On each side of a survey boat a 6 mm plastic fin is clamped by an M6 screw that comes from outboard and is tightened by hand at the riverside, often several times a day. This part is the inner jaw and takes the screw's thread. Measured outward from the hull's flat side, the fin's inner face is at 3.4 mm, and the screw's tip reaches in to -7 mm. The part sits in a 12.2 mm hole in the foam and fastens to a 12 mm aluminium rod, whose end lies at -18 mm and has an M6 thread 20 mm deep. The outer jaw is 25 mm across. River water wets everything; 80 are needed a year.

The thread is used daily with wet, gritty hands, and would soon wear in the aluminium rod. I put it in a separate end of Nitronic 60 stainless (UNS S21800), turned from bar, that can be replaced. The screw is of 316, and in an end of 316 too it could gall and seize, the more so with grit between them. Tightened by hand to 4 N m, it pulls about 3.3 kN, which loads the threads with some 35 MPa on average and 120 MPa on the first turn. Dry 316 galls on itself from about 14 MPa, but on Nitronic 60 only from about 260. This alloy costs more than 316 and turns more slowly, which matters little at 80 a year. Grit can still score both threads, so the screw's thread must be wiped clean and coated with anti-seize paste before each day's use; where the paste is forgotten or washes off, the alloy still guards against seizing.

The flange is 25 mm across, to match the opposite jaw, and 3.4 mm thick, so it fills the space between hull side and fin. Its rim has a 1 mm chamfer where the fin slides past. The clamping force closes between flange and screw and does not pull on the rod. Behind the flange an 18 mm hub of 12 mm diameter fills the hole up to the rod. A 12 mm M6 stud follows, with a 2 mm relief at its root so that the hub seats squarely.

The outer thread is 13 mm deep, and the screw enters 10.4 mm, so it cannot bottom. Two 2.5 mm holes, 19 mm apart, take a pin spanner, because the thin flange leaves no room for flats.

The part in build123d (millimetres):

```python
"""Rod end, of Nitronic 60, which resists galling on the fin screw of 316. Screwed into the cross rod with thread lock; its flange is the inner jaw of the fin's clamp. z points outboard from the flange's face on the fin, so the hull's side is at z = -3.4."""

from build123d import *

PITCH = {3: 0.5, 4: 0.7, 5: 0.8, 6: 1, 8: 1.25}
LEAD_IN = 0.5
SIDE_Y = 284
PIN_D = 12
BAR_Y = 300
BACK_T = 5
KEEPER_PLAY = (0.05, 0.35)
FIN_T = 6
SPANNER_D, SPANNER_SPAN = 2.5, 19  # the flange's two holes for a pin spanner: diameter and distance apart
DISC_H = 1.05
SHIM_T = 0.5
FIN_GAP = DISC_H + SHIM_T
CLAMP_D = 25
CLAMP_EDGE = 1
ROD_END_HUB, ROD_END_STUD, ROD_END_RELIEF, ROD_END_THREAD = 18, 12, (4.6, 2), 13
DOWN = (Align.CENTER, Align.CENTER, Align.MAX)


def outline(points, plane=Plane.XZ):
    """A closed outline; a third number rounds that corner."""
    with BuildSketch(plane) as sketch:
        Polygon(*[p[:2] for p in points], align=None)
        for u, v, r in (p for p in points if len(p) == 3):
            fillet(sketch.vertices().sort_by_distance((u, v, 0))[0], r)
    return sketch.sketch


def bore(d, depth):
    Cylinder(d / 2, depth, align=DOWN, mode=Mode.SUBTRACT)


def tapped(d, depth):
    """A blind thread, drilled three pitches deeper."""
    bore(d, depth)
    bore(d - PITCH[d], depth + 3 * PITCH[d])


def rod(d, length, lead=LEAD_IN):
    return [(d / 2 - lead, 0), (d / 2, -lead), (d / 2, lead - length), (d / 2 - lead, -length)]


BACK_Y = BAR_Y - KEEPER_PLAY[0] - BACK_T
FIN_Y = BACK_Y - FIN_GAP - FIN_T
ROD_END_FLANGE = FIN_Y - SIDE_Y
ROD_END_L = ROD_END_FLANGE + ROD_END_HUB
CLAMP_FACE = [(CLAMP_D / 2 - CLAMP_EDGE, 0), (CLAMP_D / 2, -CLAMP_EDGE)]
ROD_END_FLANGE_OUTSIDE = [*CLAMP_FACE, (CLAMP_D / 2, -ROD_END_FLANGE)]
ROD_END_OUTSIDE = [(PIN_D / 2, -ROD_END_FLANGE), *rod(PIN_D, ROD_END_L)[2:], (3, -ROD_END_L), *rod(6, ROD_END_L + ROD_END_STUD)[2:]]

root, wide = ROD_END_RELIEF[0] / 2, ROD_END_RELIEF[1]
with BuildPart() as end:
    revolve(outline([(0, 0), *ROD_END_FLANGE_OUTSIDE, *ROD_END_OUTSIDE, (0, -ROD_END_L - ROD_END_STUD)]), Axis.Z)
    revolve(outline([(root, -ROD_END_L), (PIN_D, -ROD_END_L), (PIN_D, -ROD_END_L - wide), (root, -ROD_END_L - wide)]), Axis.Z, mode=Mode.SUBTRACT)
    tapped(6, ROD_END_THREAD)
    with GridLocations(SPANNER_SPAN, 0, 2, 1):
        Hole(SPANNER_D / 2)

result = end.part
```
